- Trim disc of a 42 mm robot car wheel. It also keeps a loose centre piece in the hub. Students pull it off by hand to reach the wheel's screw, and press it back.
- Datum: the wheel's outer face with the disc on, 0.6 mm outside the moulded rim; depths inward.
- Recess: 29.2 mm in diameter, with a web from 4.0 to 5.4 mm deep.
- The web has three slots 120° apart, each 18° long, from radius 12.6 to 14.55 mm, open behind.
- Hub: 8 mm across, end at 1.4 mm depth.
- Centre piece: a hexagon 4.3 mm across flats standing to the datum, on ears 7.2 mm long that lie level with the hub's end.
- Rear wheels: no screw. The centre piece has the same hexagon and ears but is a bush pressed into the hub, with a 2.5 mm axle through it. A soft collar on the axle, 5.8 mm in diameter, stands 0.15 mm outside the datum and comes off before the disc.
- Load: fingers only; indoor use.
- Four a car, 24,000 a year.

Repeated removal decides the material. Each catch is 1 mm thick, bends over about 4.9 mm and must give 0.55 mm to pass its slot: 1.5 × 1 × 0.55 ÷ 4.9² = 3.4% strain. PP takes that again and again.

The three catches reach through the web and hook behind it with 0.6 mm barbs. The barbs' backs slope, so a firm pull releases them. Six windows leave 3 mm spokes to pull by.

The disc is 29 mm across, 0.2 mm under the recess, and 1.2 mm thick. A skirt round its edge rests on the web and sets the depth, with gaps beside the catches so that they can bend. The disc's inner side then lies 0.2 mm above the hub. The hexagonal hole, 5.4 mm across flats, lets the centre show but not its ears. Six 1.4 mm holes surround it.

The part in FreeCAD (millimetres):

```python
"""Wheel face."""

import math

import FreeCAD as App
import Part
from FreeCAD import Vector

RUN_PLAY = 0.2
WHEEL_WIDE = 18.6
WEB_Z = 13.2
WEB = 1.4
FACE_R, FACE_T, SPOKES, SPOKE_WIDE, WINDOW_R = 14.6, 1.2, 6, 3, (6.2, 12)
STUD_R, STUD_D, FACE_HEX = 4.5, 1.4, 5.4
CATCHES, CATCH_TURN, CATCH_ARC, CATCH_T, BARB, BARB_ARC = 3, 90, 16, 1, 0.6, 12
BARB_RAMP = 0.7  # the barbs' backs slope, so that the face pulls off by its spokes
CATCH_Z, SKIRT_R = WEB_Z - WHEEL_WIDE, FACE_R - RUN_PLAY / 2
BARB_Z = CATCH_Z - BARB_RAMP

ORIGIN, Z = Vector(0, 0, 0), Vector(0, 0, 1)


def hexagon(flats, rotation=0):
    corner_r = flats / 2 / math.cos(math.radians(30))
    angles = [math.radians(rotation + 60 * k) for k in range(6)]
    points = [Vector(corner_r * math.cos(a), corner_r * math.sin(a), 0) for a in angles]
    return Part.Face(Part.makePolygon(points + points[:1]))


def section(*points):
    """A half section (r, z) to be revolved about z."""
    corners = [Vector(x, 0, z) for x, z in points]
    return Part.Face(Part.makePolygon(corners + corners[:1]))


def at_catches(half_section, arc):
    """Revolves the section through that arc at each catch of the wheel's face."""
    return [half_section.rotated(ORIGIN, Z, CATCH_TURN + 360 * k / CATCHES - arc / 2).revolve(ORIGIN, Z, arc)
            for k in range(CATCHES)]


r, skirt, tip = SKIRT_R, WEB_Z + WEB - WHEEL_WIDE, BARB_Z - 1.6
face = section((0, 0), (r - 0.4, 0), (r - 0.1, -0.3), (r, -FACE_T), (r - 0.05, skirt + 0.3), (r - 0.3, skirt), (r - 1, skirt),
               (r - 1.05, -FACE_T), (0, -FACE_T)).revolve(ORIGIN, Z, 360)

# Three catches spring out under the wheel's web
face = face.cut(at_catches(section((r - 2, -FACE_T), (r + 1, -FACE_T), (r + 1, skirt), (r - 2, skirt)), CATCH_ARC + 10))
face = face.fuse(at_catches(section((r - CATCH_T - 0.05, -FACE_T), (r, -FACE_T), (r, tip), (r - CATCH_T + 0.05, tip)), CATCH_ARC))
face = face.removeSplitter()
face = face.fuse(at_catches(section((r - 0.3, CATCH_Z), (r, CATCH_Z), (r + BARB, BARB_Z), (r + BARB, BARB_Z - 0.3),
                                    (r - 0.05, tip + 0.1), (r - 0.3, tip + 0.1)), BARB_ARC))
face = face.removeSplitter()

down = Vector(0, 0, -FACE_T)
spokes = [Part.makeBox(2 * FACE_R, SPOKE_WIDE, FACE_T, Vector(-FACE_R, -SPOKE_WIDE / 2, -FACE_T)).rotated(ORIGIN, Z, 360 * k / SPOKES)
          for k in range(SPOKES // 2)]
windows = Part.makeCylinder(WINDOW_R[1], FACE_T, down).cut([hexagon(2 * WINDOW_R[0]).extrude(down)] + spokes)
openings = [window.makeFillet(0.8, [e for e in window.Edges if e.BoundBox.ZLength > FACE_T / 2])
            for window in windows.Solids]
openings.append(hexagon(FACE_HEX, 90).extrude(down))
for k in range(SPOKES):
    stud = Part.makeCylinder(STUD_D / 2, FACE_T, Vector(0, STUD_R, -FACE_T))
    openings.append(stud.rotated(ORIGIN, Z, 360 * k / SPOKES))
face = face.cut(openings).removeSplitter()

result = face
Part.show(result)
```
